Please design the moving plate of a motor's holding brake. Springs push it onto a friction ring, and a magnet pulls it back 0.25 mm.

Work from the magnet's pole face and the shaft's axis. The magnet is 146 mm across, with its coil between 86 and 118 mm, and sends 2.0 mWb through your plate. Six springs, 10 mm across, push with 195 N each on a 132 mm circle at 45 degrees and every 60 from there. On the same circle stand three screw heads, 10 mm across and 6 mm high, at 15, 135 and 255 degrees, and three fixed posts of 10 mm at 75, 195 and 315 degrees. The posts must keep the plate from turning under 22 N·m. The friction ring on the other side runs from 96 to 118 mm. A toothed hub, 68 mm across, turns in the middle. The posts' length is fixed, so a thicker plate leaves a smaller gap: hold its thickness closely. 10,000 a year, in a dry housing.

The plate is part of the magnet, so it is mild steel S235, blanked from 6 mm strip. Both faces are ground parallel to 5.7 mm within 0.01 mm, which blanking alone can't give. It is phosphated against rust, except on the rubbing face, where a coating would upset the friction.

The flux has to cross over the coil inside this thickness. At 43 mm radius that is 2π × 43 × 5.7 = 1540 mm², so 1.3 T, which mild steel carries well.

The outside is 146 mm, to cover the outer pole and the springs. The 70 mm bore clears the hub by 1 mm. Three notches of 13 mm pass the screw heads, and end at 59.5 mm radius, just outside the friction ring's 59 mm. Three of 10.3 mm slide on the posts with 0.3 mm of play. If one post took all the torque, it would see 22 / 0.066 = 333 N. The notches are open to the rim, with their mouths rounded.

CAD program (build123d, mm):

```python
"""Brake armature. z = 0 is its face toward the magnet, 0.25 mm from the pole face when the brake is on; the rubbing face is at the top."""

import math
from build123d import *

BRAKE_D = 146
BRAKE_CIRCLE = 132
MOUNT_ANGLE = 15
SPACER_ANGLE = 75
BRAKE_PLATE_T = 5.7
BRAKE_PLATE_BORE = 70
HEAD_NOTCH = 13
SPACER_D = 10
SPACER_PLAY = 0.3


def brake_plate_outline(*notches):
    """A ring with three notches of each (width, first angle), open to the rim."""
    with BuildSketch() as outline:
        Circle(BRAKE_D / 2)
        for width, angle in notches:
            with PolarLocations(BRAKE_CIRCLE / 2 + 10, 3, angle):
                SlotCenterToCenter(20, width, mode=Mode.SUBTRACT)
        fillet([v for v in outline.vertices() if math.hypot(v.X, v.Y) > BRAKE_D / 2 - 0.1 and abs(v.Y) > 0.1], 3)
        Circle(BRAKE_PLATE_BORE / 2, mode=Mode.SUBTRACT)
    return outline.sketch


ARMATURE_NOTCHES = [(HEAD_NOTCH, MOUNT_ANGLE), (SPACER_D + SPACER_PLAY, SPACER_ANGLE)]

with BuildPart() as armature:
    extrude(brake_plate_outline(*ARMATURE_NOTCHES), amount=BRAKE_PLATE_T)

result = armature.part
```
